Behind the leading edge of a survey drone's wing, a web ties the upper and lower skins together so that they keep their shape, 120 a year. With x aft from the nose, y out from the centre line and z measured from the wing's chord plane, its front face is at x 770, ahead of a spar tube that begins at x 780, and it runs from the root rib's outer face at y 130.5 to the tip at y 1372, crossing 3 mm ribs centred on y 331.5, 531.5, 730.5, 1050.5 and 1370.5. The room between the skins, which are 1.2 mm ABS, falls from about 47 mm to 41 mm; suction pulls them apart with about 35 N per metre of web, from -15 to 60 °C.

The skins are ABS, so the web is ABS too: all of them grow by the same amount in the sun, and the long glue lines are not sheared. It is laser-cut from 1.5 mm sheet.

The load is small, so most of the middle can go. Windows with 8 mm corners leave a 6 mm band along each skin and 9 mm posts about every 63 mm. Each post carries some 2 N, and the bands give the glue an edge from root to tip that only the rib slots interrupt.

Slots open at the bottom and reach 12 mm above the chord plane. The web drops over the first four ribs from above and interlocks with slots in their upper edges, so it stands square without a jig. The tip rib slides on from the end. Top and bottom edges follow the wing's taper, less a glue line.

The model, in build123d:

```python
"""Front web, drawn flat: X runs out from the aircraft's centre line, Y up from the wing's chord plane, and Z through the sheet."""

from build123d import *

BOND = 0.15  # glue line round the ribs; the web leaves a third of it at each skin
PLY = 6
RIB_PLY = 3
TAB_PLAY = 0.2
ROOT_Y = 124
TIP_Y = 1372
WING_TE = 1014
WING_SKIN = 1.2
ROOT_FOIL = (700, 790, 868, WING_TE, 26, 0.145, 25, 0.11)
TIP_FOIL = (722, 800, 868, WING_TE, 27, 0.145, 19.5, 0.11)
PANEL_Y = ROOT_Y + 0.5
REAR_SPAR_X = 928
REAR_SPAR_T = 1.5
WEB_X, WEB_PITCH, WEB_T, WEB_EDGE, WEB_POST, WEB_BAY = 770, 47, 1.5, 6, 9, 66
WEBS = [*((WEB_X + k * WEB_PITCH, WEB_T, 12) for k in range(3)), (REAR_SPAR_X, REAR_SPAR_T, 1)]  # front face, thickness, height of the halving joints with the ribs
RIB_Y = [PANEL_Y, 330, 530, 729, 1049, TIP_Y - RIB_PLY]  # inboard faces


def aerofoil(foil, inset=0, end=None, edge=1.0):
    """A wing section in XY, or the room inset in it; it is cut square at end, or else where it gets too thin."""
    nose, crest, wedge, tail, *sides = foil
    sides = [(1, *sides[:2]), (-1, *sides[2:])]
    if end is None:
        end = tail - max(0, *((inset + 0.3 - edge) / slope for _, _, slope in sides))
    edges, corners, nose, back = [], [], nose + inset, wedge - crest
    for way, high, slope in sides:
        top, knee = way * (high - inset), way * (edge + slope * (tail - wedge) - inset)
        corners.append((end, knee - way * slope * (end - wedge)))
        edges += [Edge.make_bezier((nose, 0), (nose, 0.55 * top), (nose + 0.4 * (crest - nose), top), (crest, top)),
                  Edge.make_bezier((crest, top), (crest + 0.4 * back, top), (wedge - 0.3 * back, knee + way * 0.3 * back * slope), (wedge, knee)),
                  Edge.make_line((wedge, knee), corners[-1])]
    return Wire([*edges, Edge.make_line(*corners)])


def between(a, b, share):
    return tuple(u + (v - u) * share for u, v in zip(a, b))


def wing_foil(y):
    return between(ROOT_FOIL, TIP_FOIL, (y - ROOT_Y) / (TIP_Y - ROOT_Y))


def slots(places, length, width):
    """Slots for the ribs, with play, in the sketch at hand."""
    with Locations(*places):
        Rectangle(length + TAB_PLAY, width + TAB_PLAY, mode=Mode.SUBTRACT)


def window(at, length, width, r):
    with Locations(at):
        RectangleRounded(length, width, r, mode=Mode.SUBTRACT)


def between_skins(x, thickness, y):
    """Bottom and top of a web at y, less the glue line."""
    strip = Face(Wire.make_polygon([(x, -40), (x + thickness, -40), (x + thickness, 40), (x, 40)]))
    heights = [v.Y for v in (Face(aerofoil(wing_foil(y), WING_SKIN + BOND / 3)) & strip).vertices()]
    return max(h for h in heights if h < 0), min(h for h in heights if h > 0)


def wing_web(x, thickness, lap, windows=True):
    """Notched over the ribs, and bonded to both skins along the whole span"""
    ribs = [PANEL_Y + PLY, *(y + RIB_PLY / 2 for y in RIB_Y[1:])]
    edges, openings = [(y, *between_skins(x, thickness, y)) for y in (*ribs[:-1], TIP_Y)], []
    for a, b in zip(ribs, ribs[1:]):
        count = round((b - a) / WEB_BAY)
        pitch = (b - a - WEB_POST) / count
        openings += [(y := a + WEB_POST / 2 + (k + 0.5) * pitch, pitch - WEB_POST, *between_skins(x, thickness, y)) for k in range(count) if windows]
    with BuildPart() as web:
        with BuildSketch():
            Polygon(*((y, low) for y, low, _ in edges), *((y, high) for y, _, high in reversed(edges)), align=None)
            slots([(y, lap - 20) for y in ribs[1:]], RIB_PLY, 40)
            for y, length, low, high in openings:
                window((y, (low + high) / 2), length, high - low - 2 * WEB_EDGE, 8)
        extrude(amount=thickness)
    return web.part


result = wing_web(*WEBS[0])
```
